Front end of a long, thin drive shaft in a robot's wrist. Distances are measured back along the shaft from the apex of the mitre gears.

- Behind: a steel tube, 19.95 outside and 15 mm bore, ends at 125 mm.
- Halfway along the tube sits a bearing of 20 mm bore. It is slid on from the front, over this piece and its weld.
- Bearing 6802 (15 x 24 x 5) at 33 to 28 mm. It alone locates the shaft lengthwise.
- Mitre gear: 14 mm bore, keyway for a 5 x 5 x 12 key, from 27.5 to 13.5 mm. A 14 x 18 shim of 0.5 mm lies behind it, and an M5 end screw with a washer holds it.
- From 105 to 33 mm the shaft turns inside a 22 mm bore.
- Torque to 9 N m, both ways, at up to 3,500 rpm.
- Bearing and gear must run true with the tube.
- 400 a year.

The diameters step down toward the gear, so everything slides on from the front. A 14.8 mm spigot, 15 mm long, centres the piece in the tube, and a 19.95 land meets the tube's end for the weld. The shaft is then 17.5 mm, which leaves 2.25 mm all round in the 22 mm bore.

The front end of this 17.5 mm length is the bearing's shoulder. A 6802 needs a flat at least 17 mm across, and the 0.5 mm chamfer of the other corners would leave only 16.5 mm. So the chamfer here is 0.2 mm, which leaves 17.1 mm. The bearing sits on 15.01 mm, a light press, and the gear's shim clamps its other side. The bearing's ring is 5 mm wide, but may be up to 0.12 mm narrower, and on a 5 mm seat the shim would then stop on the seat's end. So the seat is 4.5 mm long and ends at 28.5 mm, inside even the narrowest ring. The gear's seat is 13.96 mm. It ends at 14 mm, half a millimetre inside the gear, so the M5 screw pulls on the gear and not on the shaft.

The keyseat is the weakest place: about 11 mm of core, less the M5 hole, which comes within 1.5 mm of the keyseat. 9 N m gives some 36 MPa of shear in this hollow core, and about 50 MPa where it is thinnest. S355 takes that and welds well.

Welding pulls a slim shaft crooked, so the seats are ground afterwards, in line with the tube. The weld is ground flush with the tube, or the 20 mm bearing can't pass.

CAD program (FreeCAD, mm):

```python
"""J6 front end. Z = 0 is the apex of the mitre gears, and Z rises toward it from the tube: the brief's distances are negative here."""

import FreeCAD as App
import Part
from FreeCAD import Vector

PITCH = 0.8  # M5
TAP_DRILL = 4.2
PLAY = 0.04  # off each pilot and each shaft that slides into its hub
BEARING_GRIP = 0.01
KEY_GRIP = 0.02  # P9 keyseats in the shafts
LEAD = 0.5  # lead-in on turned pieces
SHOULDER_LEAD = 0.2  # the corner of the bearing's shoulder: a 6802 needs a flat at least 17 across
KEY_W, KEY_L, KEY_SHAFT = 5, 12, 3  # DIN 6885; KEY_SHAFT is the depth of the keyway
SMALL_MITRE_BORE = 14
SMALL_KEY_Z = 20  # the middle of the mitre's key, from the apex
BEARING_BORE = 15  # 6802
J6_TUBE_D, J6_TUBE_WALL = 20, 2.5
J6_GROUND = 19.95
J6_SPIGOT = J6_TUBE_D - 2 * J6_TUBE_WALL - 0.2

SEAT_D = BEARING_BORE + BEARING_GRIP
END_D = SMALL_MITRE_BORE - PLAY
END_Z = -14
M, TAP_DEPTH = 5, 11
DRILL_DEPTH = TAP_DEPTH + 3 * PITCH

# A profile of (d, z), revolved about Z
profile = [
    (0, -140),
    (J6_SPIGOT - 2 * LEAD, -140),
    (J6_SPIGOT, -140 + LEAD),
    (J6_SPIGOT, -125),
    (J6_GROUND - 2 * LEAD, -125),
    (J6_GROUND, -125 + LEAD),
    (J6_GROUND, -112 - LEAD),
    (J6_GROUND - 2 * LEAD, -112),
    (17.5, -112),
    (17.5, -33 - SHOULDER_LEAD),
    (17.5 - 2 * SHOULDER_LEAD, -33),
    (SEAT_D, -33),
    (SEAT_D, -28.5),  # the bearing's seat ends inside its ring, so that the shim clamps the ring
    (END_D, -28.5),
    (END_D, END_Z - LEAD),
    (END_D - 2 * LEAD, END_Z),
    # tapped hole in the end
    (M, END_Z),
    (M, END_Z - TAP_DEPTH),
    (TAP_DRILL, END_Z - TAP_DEPTH),
    (TAP_DRILL, END_Z - DRILL_DEPTH),
    (0, END_Z - DRILL_DEPTH - 0.3 * TAP_DRILL),
]
points = [Vector(d / 2, 0, z) for d, z in profile]
outline = Part.makePolygon(points + points[:1])
piece = Part.Face(outline).revolve(Vector(0, 0, 0), Vector(0, 0, 1), 360)

# Keyseat, which runs out through the shaft's end
r = (KEY_W - KEY_GRIP) / 2
floor_x = SMALL_MITRE_BORE / 2 - KEY_SHAFT
z0 = -SMALL_KEY_Z - (KEY_L - KEY_W) / 2
z1 = z0 + KEY_L
a, b = Vector(floor_x, -r, z0), Vector(floor_x, r, z0)
c, d = Vector(floor_x, r, z1), Vector(floor_x, -r, z1)
arc = Part.Arc(a, Vector(floor_x, 0, z0 - r), b).toShape()
key_outline = Part.Wire([arc] + Part.makePolygon([b, c, d, a]).Edges)
keyseat = Part.Face(key_outline).extrude(Vector(SMALL_MITRE_BORE - floor_x, 0, 0))

result = piece.cut(keyseat)
Part.show(result)
```
